Upper body of a driven tool holder: it locates in the turret and carries the upright drive shaft. Datum: shaft axis, mounting face z = 0, z up. Sizes in mm.

- Turret: 60 bore; M12 bolts at (-36.5,38.5), (-36.5,-26.5) and opposite points.
- Coolant, 20 bar: enters at (-38,15.5) or the opposite point, 11 seat. Leaves at z = -13: M10 × 1 port at x = -24 in end y = 50; 4 mm hole at x = -8 in end y = -50. M5 × 5 set screws with sealant close the drillings' mouths in the sides x = ±47.
- Bar on end y = -50: M8 screws 8.5 deep at x = -28 and 22, z = -12.
- Lower body at z = -25: 64 bore, 14 deep; M6 threads at (39.5,11), (39.5,43.5), opposite points, (10,43.5), (4.5,-43.5), (32,-25.5); 6 mm dowel at (24,42).
- Bearing cups: 55, from below, its back at z = -21 against a 2 mm shim that sets the gear mesh and bears on z = -19; 47, on z = 9. Spacer between, 35 across.
- Seal carrier M52 × 1.5 × 12, top z = 45.5.
- Tooth load 3.1 kN; 200 a year.

Pilot, spigot and both bearing seats share one axis, so I turn them from a pre-hardened 42CrMo4 slug, mill the 94 × 100 × 25 mm plate and grind the fits. Nickel plating keeps coolant off the rest.

A rib 28 mm thick stands between the bearings and takes one cup on each side, the lower one through its shim. Its 38 mm bore clears the spacer. Above it the bore steps from 47 to the M52 thread, so the upper bearing passes and the seal carrier lands on the step.

Four 4 mm drillings at z = -13 join both inlets to both outlets. The one from (38,-15.5) slants by 14°, because a straight one would cut the 38 mm bore; it keeps about 3 mm of wall. Only about 1.6 mm of wall stands between the M10 port and the corner bolt hole. An M6 thread under each inlet takes a plug for the unused one. The M6 screw heads seat 7 mm below the mounting face.

CAD program (CadQuery, mm):

```python
"""Flange."""

import math

import cadquery as cq

EDGE = 0.5  # drawn chamfers
FIT = 0.02
RELIEF_W, RELIEF_DEEP = 2, 0.3  # wheel relief at ground shoulders
THREAD_RELIEF = 3
GROOVE_W = 2.7
GROOVE_DEEP = 1.5
LOWER_BEARING = (30, 55, 17, 13, 5.9, 19, 16)  # 32006, C 36 kN
UPPER_BEARING = (30, 47, 12, 9, 4, 23, 11)  # 32906, C 17 kN
WIDTH, FLANGE_L, FLANGE_T = 94, 100, 25
BEVEL_W, BEVEL_H = 2, 8
PILOT_D, PILOT_H = 60, 46
PILOT_GROOVE_Z = 28
BOLT_D, BOLT_ROWS, BOLT_PITCH, BOLT_STAGGER = 13, 73, 65, 12
BOLTS = [(s * BOLT_ROWS / 2, (e * BOLT_PITCH - s * BOLT_STAGGER) / 2) for s in (-1, 1) for e in (-1, 1)]
M6_CLEAR = 6.6
SCREW_CBORE = 10.5
SCREW_SINK = 7
SCREWS = [(s * 39.5, s * y) for s in (-1, 1) for y in (11, 43.5)] + [(10, 43.5), (4.5, -43.5), (32, -25.5)]
POCKET_X, POCKET_W, POCKET_END, POCKET_DEEP = 19.5, 16, 32.5, 5.5
SPIGOT_D, SPIGOT_L, SPIGOT_GROOVE_Z = 64, 13, -32
RIB_BORE, RIB_BOTTOM, RIB_TOP = 38, -19, 9  # the rib between the input bearings
CAGE_BORE, CAGE_DEEP = 42, 2  # room for the upper cage
RING_D = 52
RING_FLOOR = 33.5
DOWEL_AT, DOWEL_D, DOWEL_L = (24, 42), 6, 16
DOWEL_HOLE, DOWEL_FREE = DOWEL_L / 2 + 2, DOWEL_D + FIT  # reamed: H7 in the lower body, a push fit in the flange
PORTS = [(-38, 15.5), (38, -15.5)]
PORT_D, PORT_SINK, PORT_PLUG_L = 11, 4.2, 8  # depths
GALLERY_D, GALLERY_X, GALLERY_Z, CROSS_ANGLE = 4, -25, -13, 14  # 3 of wall to each bolt, screw and bore
PLUG_D = 5
PLUG_CORE = 4.2
PLUG_TAP = 8.5
SPOT_D = 6
SPOT_DEEP = 1
NEAR_BANJO_X, FAR_BANJO_X = -8, -24  # the far one stands 1 further in, for a wall beside the corner bolt
BANJO_THREAD, BANJO_TAP = 10, 8.5
CROSS_WAY = cq.Vector(-math.cos(math.radians(CROSS_ANGLE)), -math.sin(math.radians(CROSS_ANGLE)))
CROSS_START, CROSS_BRANCH, CROSS_END = (
    cq.Vector(*PORTS[1]) + CROSS_WAY * ((x - PORTS[1][0]) / CROSS_WAY.x) for x in (WIDTH / 2, NEAR_BANJO_X, GALLERY_X)
)
GALLERIES = [
    ((-WIDTH / 2, PORTS[0][1]), (1, 0), WIDTH / 2 + GALLERY_X),
    ((CROSS_START.x, CROSS_START.y), (CROSS_WAY.x, CROSS_WAY.y), (CROSS_END - CROSS_START).Length + 1),
    ((NEAR_BANJO_X, -FLANGE_L / 2), (0, 1), FLANGE_L / 2 + CROSS_BRANCH.y),
    ((GALLERY_X, FLANGE_L / 2), (0, -1), FLANGE_L / 2 - CROSS_END.y + 1),
]
BAR_SCREWS = [(-28, -12), (22, -12)]
BAR_SCREW_D = 8
BAR_TAP = 10.5


def section(*corners):
    """Half section of a turned piece from (diameter, z) or (diameter, z, chamfer), as (radius, z)."""
    points, out = [cq.Vector(c[0] / 2, c[1]) for c in corners], []
    for k, (p, c) in enumerate(zip(points, corners)):
        sides = (points[k - 1], points[(k + 1) % len(points)])
        out += [p + (q - p).normalized() * c[2] for q in sides] if len(c) > 2 else [p]
    return [(p.x, p.y) for p in out]


def groove(d, z, width, deep):
    """Corners of a groove in diameter d that runs from z to z + width; deep < 0 in a bore."""
    return [(d, z), (d - 2 * deep, z), (d - 2 * deep, z + width), (d, z + width)]


def turned(*corners):
    """A piece turned about the z axis from the corners of its half section."""
    return cq.Workplane("XZ").polyline(section(*corners)).close().revolve(360, (0, 0, 0), (0, 1, 0))


def drilled(d, depth):
    """A blind hole down from z = 0 that ends in the drill's point."""
    return turned((0, 0), (d, 0), (d, -depth), (0, -depth - 0.18 * d))


def tapped(d, pitch, depth):
    """A blind thread down from z = 0, with its core hole two pitches deeper."""
    return cq.Workplane("XY").circle(d / 2).extrude(-depth).union(drilled(d - pitch, depth + 2 * pitch))


def facing(x, y, z, way):
    """A place at (x, y, z) whose z axis points along `way`."""
    return cq.Location(cq.Plane((x, y, z), (0, 0, 1) if way[0] else (1, 0, 0), way))


GALLERY_MOUTHS = [facing(x, y, GALLERY_Z, (-u, -v, 0)) for (x, y), (u, v), _ in GALLERIES]
PLUG_SEATS = [mouth * cq.Location((0, 0, -SPOT_DEEP)) for mouth in GALLERY_MOUTHS[:2]]

bottom = -FLANGE_T - SPIGOT_L

# plate with bevels along the sides
flange = (
    cq.Workplane("XZ")
    .polyline([
        (-WIDTH / 2, -FLANGE_T), (WIDTH / 2, -FLANGE_T), (WIDTH / 2, -BEVEL_H),
        (WIDTH / 2 - BEVEL_W, 0), (-WIDTH / 2 + BEVEL_W, 0), (-WIDTH / 2, -BEVEL_H),
    ])
    .close()
    .extrude(FLANGE_L / 2, both=True)
)

# spigot and pilot
flange = flange.union(turned(
    (0, bottom), (SPIGOT_D - FIT, bottom, 1),
    *groove(SPIGOT_D - FIT, SPIGOT_GROOVE_Z, GROOVE_W, GROOVE_DEEP - FIT / 2),
    *groove(SPIGOT_D - FIT, -FLANGE_T - RELIEF_W, RELIEF_W, RELIEF_DEEP)[:3],
    *groove(PILOT_D, 0, RELIEF_W, RELIEF_DEEP)[1:],
    *groove(PILOT_D, PILOT_GROOVE_Z, GROOVE_W, GROOVE_DEEP),
    (PILOT_D, PILOT_H, EDGE), (0, PILOT_H),
))

# bearing seats and the seal carrier's thread
flange = flange.cut(turned(
    (0, bottom), (LOWER_BEARING[1], bottom), (LOWER_BEARING[1], RIB_BOTTOM), (RIB_BORE, RIB_BOTTOM),
    (RIB_BORE, RIB_TOP - CAGE_DEEP), (CAGE_BORE, RIB_TOP - CAGE_DEEP), (CAGE_BORE, RIB_TOP),
    (UPPER_BEARING[1], RIB_TOP), (UPPER_BEARING[1], RING_FLOOR, EDGE),
    *groove(RING_D, RING_FLOOR, THREAD_RELIEF, -RELIEF_DEEP)[1:], (RING_D, PILOT_H), (0, PILOT_H),
))

# edge pockets, bolts and screws
flange = (
    flange.copyWorkplane(cq.Workplane("XY"))
    .pushPoints([(s * POCKET_X, -s * FLANGE_L / 2) for s in (-1, 1)])
    .slot2D(FLANGE_L - 2 * POCKET_END, POCKET_W, 90)
    .cutBlind(-POCKET_DEEP)
    .pushPoints(BOLTS)
    .hole(BOLT_D)
    .pushPoints(SCREWS)
    .cboreHole(M6_CLEAR, SCREW_CBORE, SCREW_SINK)
)

port = (
    cq.Workplane("XY").circle(PORT_D / 2).extrude(-PORT_SINK)
    .union(tapped(6, 1, PORT_SINK + PORT_PLUG_L + 1.5))
)
for x, y in PORTS:
    flange = flange.cut(port.translate((x, y, 0)))

for mouth, (_, _, depth) in zip(GALLERY_MOUTHS, GALLERIES):
    flange = flange.cut(drilled(GALLERY_D, depth).val().moved(mouth))

plug = (
    cq.Workplane("XY").circle(SPOT_D / 2).extrude(3 * SPOT_DEEP)
    .union(cq.Workplane("XY").circle(PLUG_D / 2).extrude(-PLUG_TAP))
    .union(drilled(PLUG_CORE, PLUG_TAP + 2))
)
for seat in PLUG_SEATS:
    flange = flange.cut(plug.val().moved(seat))

# the M10 port in end y = 50, for a banjo fitting
flange = (
    flange.copyWorkplane(cq.Workplane(cq.Plane((FAR_BANJO_X, FLANGE_L / 2, GALLERY_Z), (1, 0, 0), (0, 1, 0))))
    .pushPoints([(0, 0)])
    .cboreHole(BANJO_THREAD - 1, BANJO_THREAD, BANJO_TAP, BANJO_TAP + 2)
)

for x, z in BAR_SCREWS:
    flange = flange.cut(tapped(BAR_SCREW_D, 1.25, BAR_TAP).val().moved(facing(x, -FLANGE_L / 2, z, (0, -1, 0))))

flange = flange.cut(drilled(DOWEL_FREE, DOWEL_HOLE).val().moved(facing(*DOWEL_AT, -FLANGE_T, (0, 0, -1))))

result = flange
```
